This piece joins a robot's water arm to its swivel and lets the depot lift a bent arm off by hand. One per robot, 300 a year.

It slips over the stem of the swivel's spindle, which turns with the arm, and rests on the spindle's 36 mm collar, which is the datum, z up. The stem is 21.95 mm across and ends at z 49.5. It has a water port of 8 mm at z 36, and O-rings of 2 mm cord at z 27.5 and 44.5. Above it an M10 nut with a 36 mm rim presses down. A notch in the collar, 3.3 wide and 14 from the axis on the arm's side, must turn with the arm.

The arm is a stainless tube, 20 mm outside and 14 inside. It leaves at port height and rises 2 degrees. The hose's pull and the arm's weight bend the joint with 56 N m. Water up to 4 bar, outdoors.

The tube is stainless and the joint must hold 56 N m without leaking, so I weld it in and make the head of 304 too. It is turned, 34 mm across and 50 high. That is 0.5 more than the stem, so the nut clamps the head.

A socket of 20.25 mm is milled into the side, tilted 2 degrees and 3.5 mm deep. On a 34 mm cylinder the surface falls away 3.3 mm across that width, so this depth just gives the tube's end a full seat. An 8 mm port leads on to the bore.

The bore is 22 mm, reamed after welding because the heat pulls it out of round. Round the port it widens to 23 mm over 10 mm of height. Ramps of 20 degrees there and at the mouth keep the edges from cutting the O-rings.

A 3 mm pin, pressed 7 mm into the foot, drops into the notch.

The model, in CadQuery:

```python
"""Wand head. Slips over the spindle's stem, so that the wand comes off; the pin in its foot turns the spindle and keeps the ports in line."""

import math
import cadquery as cq

LEAD = 0.5
LID_TOP = 148
FLANGE_T = 5
BODY_Z = LID_TOP + FLANGE_T
HEAD_D = 34
HEAD_LOW = 52
HEAD_TOP = 102
STEM_D = 22
STEM_PORT = 8
HEAD_RELIEF = (23, 10)
HEAD_PIN = (3, 10)
HEAD_PIN_AT = 14
HEAD_PIN_OUT = 3
WAND_Z = 241
WAND_RISE = 2
WAND_SOCKET = (20.25, 3.5)


def drill(d, depth):
    """A blind hole, upwards from the origin; it ends in the drill's point."""
    return (
        cq.Workplane("XZ")
        .polyline([(0, 0), (d / 2, 0), (d / 2, depth), (0, depth + 0.3 * d)])
        .close()
        .revolve(360, (0, 0), (0, 1))
    )


INLET_Z, HEAD_H = WAND_Z - BODY_Z, HEAD_TOP - HEAD_LOW
WAND_ROOT = cq.Plane(
    origin=(0, 0, INLET_Z - HEAD_LOW),
    xDir=(0, 1, 0),
    normal=(math.cos(math.radians(WAND_RISE)), 0, math.sin(math.radians(WAND_RISE))),
)  # on the head's axis


def head_sleeve(bore):
    """Ramps of 20 degrees lead the O-rings into its bore, and past the relief that the port opens into."""
    (wide, width), port = HEAD_RELIEF, WAND_ROOT.origin.z
    ramp = (wide - bore) / 2 / math.tan(math.radians(20))
    lands = [
        point
        for low, high in ((0, port - width / 2), (port + width / 2, HEAD_H))
        for point in ((wide / 2, low), (bore / 2, low + ramp), (bore / 2, high - ramp), (wide / 2, high))
    ]
    inside = (
        cq.Workplane("XZ")
        .polyline([(0, 0), *lands, (0, HEAD_H)])
        .close()
        .revolve(360, (0, 0), (0, 1))
    )
    return cq.Workplane("XY").circle(HEAD_D / 2).extrude(HEAD_H).edges("%CIRCLE").chamfer(LEAD).cut(inside)


socket = cq.Workplane(WAND_ROOT).workplane(offset=HEAD_D / 2 + 1)
head = (
    head_sleeve(STEM_D)
    .cut(socket.circle(WAND_SOCKET[0] / 2).extrude(-(WAND_SOCKET[1] + 1), combine=False))
    .cut(socket.circle(STEM_PORT / 2).extrude(-HEAD_D / 2, combine=False))
    .cut(drill(HEAD_PIN[0], HEAD_PIN[1] - HEAD_PIN_OUT).translate((HEAD_PIN_AT, 0, 0)))
)

result = head
```
